Design the short support that holds an electrical junction box clear of a steel skid. Its foot is welded to a flat steel surface, and its top to the middle of a 130 by 280 mm plate, whose underside should be 80 to 100 mm above the foot, so that a hand and a spanner reach the M6 nuts at 50 mm and 128 mm from the plate's centre lines. The box weighs 3.5 kg and its top is about 275 mm above the plate's underside; someone may lean on it with 500 N sideways. Each skid has two boxes, which makes 300 supports a year.

The lean decides the size, not the box's weight. With a support 88 mm high, 500 N at the top of the box gives 500 × (88 + 275) = 182 N m at the foot. A 50.8 mm square tube with a 3.2 mm wall and round corners has a section modulus of about 8,500 mm³, so the stress is 21 MPa. It could be thinner, but this wall welds easily to plate and survives a kick.

Square tube resists a push from either side equally, and its four straight edges weld all round. A folded bracket would take more cuts and be softer in one direction.

The tube reaches only 25.4 mm from the centre lines. Each of the four nuts stands 50 mm from one line and 128 mm from the other, so its centre is over 100 mm from the tube and it stays free for a spanner. The height of 88 mm leaves room for the hand below. S235 tube is sawn square at both ends, and nothing else is done to it before welding.

The part in CadQuery (millimetres):

```python
"""Box leg."""

import cadquery as cq

PLATE = 6.35
TUBE, TUBE_WALL, SILL = 101.6, 3.2, 50.8
RAIL_Z = 12.7
DECK_Z = RAIL_Z + TUBE
BOX_Z = 215


def square_tube(side, wall, length):
    """Along z from 0."""
    outer = cq.Workplane("XY").rect(side, side).extrude(length).edges("|Z").fillet(2 * wall)
    bore = cq.Workplane("XY").rect(side - 2 * wall, side - 2 * wall).extrude(length).edges("|Z").fillet(wall)
    return outer.cut(bore)


result = square_tube(SILL, TUBE_WALL, BOX_Z - DECK_Z - 2 * PLATE)
```
